This part closes the top of a network switch's case, 320 mm wide and 185 mm deep, behind a fixed strip that ends 20 mm from the front. Measured from the front left corner, it lies on 8 mm flanges along the sides and rear, and on two 42 mm wide tabs centred at x 187.5 and 272.5, which ramp down 0.8 mm from the strip between y 20.4 and 21.6. M3 threads wait at x 4.5 and 315.5 (y 24.5 and 180.5) and at x 77.5 and 242.5 (y 180.5).

Two power supplies, 50.6 mm wide and centred at x 38.1 and 97.8, slide in from the front with their tops 3 mm below the flanges' upper faces; they may rise by 1 mm at most. The part must make electrical contact with the flanges, and nothing may stand more than 1.2 mm above them. Indoor use; 5,000 a year.

A flat cover with contact on its underside suggests 0.8 mm galvanised steel: powder coated outside, bare zinc below. It is struck and blanked in a two-station die, with the burr on the underside.

The supplies sit 3 mm down, so a flat sheet would let them rise too far. Four ribs, 13.4 mm either side of each supply's middle, sink 2.1 mm and leave 0.9 mm. Their flats are 123.5 x 2.4 mm and their walls slope at 45 degrees, which the sheet can follow without tearing.

Six countersinks of 120 degrees keep the screw heads flush. They go 0.58 mm deep, under three quarters of the sheet. The front edge starts at y 20.4, and two notches, 43 mm wide and 1.4 mm deep, clear the ramps of the tabs. Outer corners are rounded to 1 mm.

The part in FreeCAD (millimetres):

```python
"""Lid."""

import math

import FreeCAD as App
import Part
from FreeCAD import Vector

W = 320
D = 185
T = 0.8
STRIP = 20
LID_TABS = (187.5, 272.5)
LID_TAB_W = 42
LID_EDGE, LID_R = 4.5, 1
LID_SCREWS = [(W / 2 + s * dx, y) for s in (-1, 1) for dx, y in
              ((W / 2 - LID_EDGE, STRIP + LID_EDGE), (W / 2 - LID_EDGE, D - LID_EDGE), (82.5, D - LID_EDGE))]
M3_SINK = (5.3, 3.3, 120)
BAY_PITCH = 59.7
BAYS = [38.1 + i * BAY_PITCH for i in range(2)]
RIB_X = [x + s * 13.4 for x in BAYS for s in (-1, 1)]
LID_RIB, LID_RIB_Y = (123.5, 2.4, 2.1), 95  # flat top's length and width, height


def rounded_box(length, width, height, corner, radius):
    box = Part.makeBox(length, width, height, corner)
    upright = [e for e in box.Edges if abs(e.tangentAt(e.FirstParameter).z) > 0.99]
    return box.makeFillet(radius, upright)


def countersinks(body, places, sink):
    head, hole, angle = sink
    depth = head / 2 / math.tan(math.radians(angle / 2))
    tools = []
    for x, y in places:
        tools.append(Part.makeCylinder(hole / 2, T + 2, Vector(x, y, -1)))
        tools.append(Part.makeCone(0, head / 2, depth, Vector(x, y, T - depth)))
    return body.cut(tools)


def emboss(body, places, t, length, width, h):
    """Ribs with walls at 45 degrees, raised from the underside at the given places."""
    r = width / 2
    run = length - width
    profile = Part.makePolygon([
        Vector(-r - h, -run / 2, 0),
        Vector(r + h, -run / 2, 0),
        Vector(r, -run / 2, -h),
        Vector(-r, -run / 2, -h),
        Vector(-r - h, -run / 2, 0),
    ])
    middle = Part.Face(profile).extrude(Vector(0, run, 0))
    end = Part.makeCone(r, r + h, h, Vector(0, run / 2, -h), Vector(0, 0, 1), 180)
    other_end = end.rotated(Vector(0, 0, 0), Vector(0, 0, 1), 180)
    bump = middle.fuse([end, other_end]).removeSplitter()

    body = body.fuse([bump.translated(Vector(x, y, 0)) for x, y in places])
    body = body.cut([bump.translated(Vector(x, y, t)) for x, y in places])
    return body.removeSplitter()


front = STRIP + T / 2
notches = [
    rounded_box(LID_TAB_W + 1, 2.8, T, Vector(x - (LID_TAB_W + 1) / 2, front - 2.8 / 2, 0), 0.5)
    for x in LID_TABS
]
lid = rounded_box(W, D - front, T, Vector(0, front, 0), LID_R).cut(notches)
lid = emboss(lid, [(x, LID_RIB_Y) for x in RIB_X], T, *LID_RIB)
lid = countersinks(lid, LID_SCREWS, M3_SINK)

result = lid
Part.show(result)
```
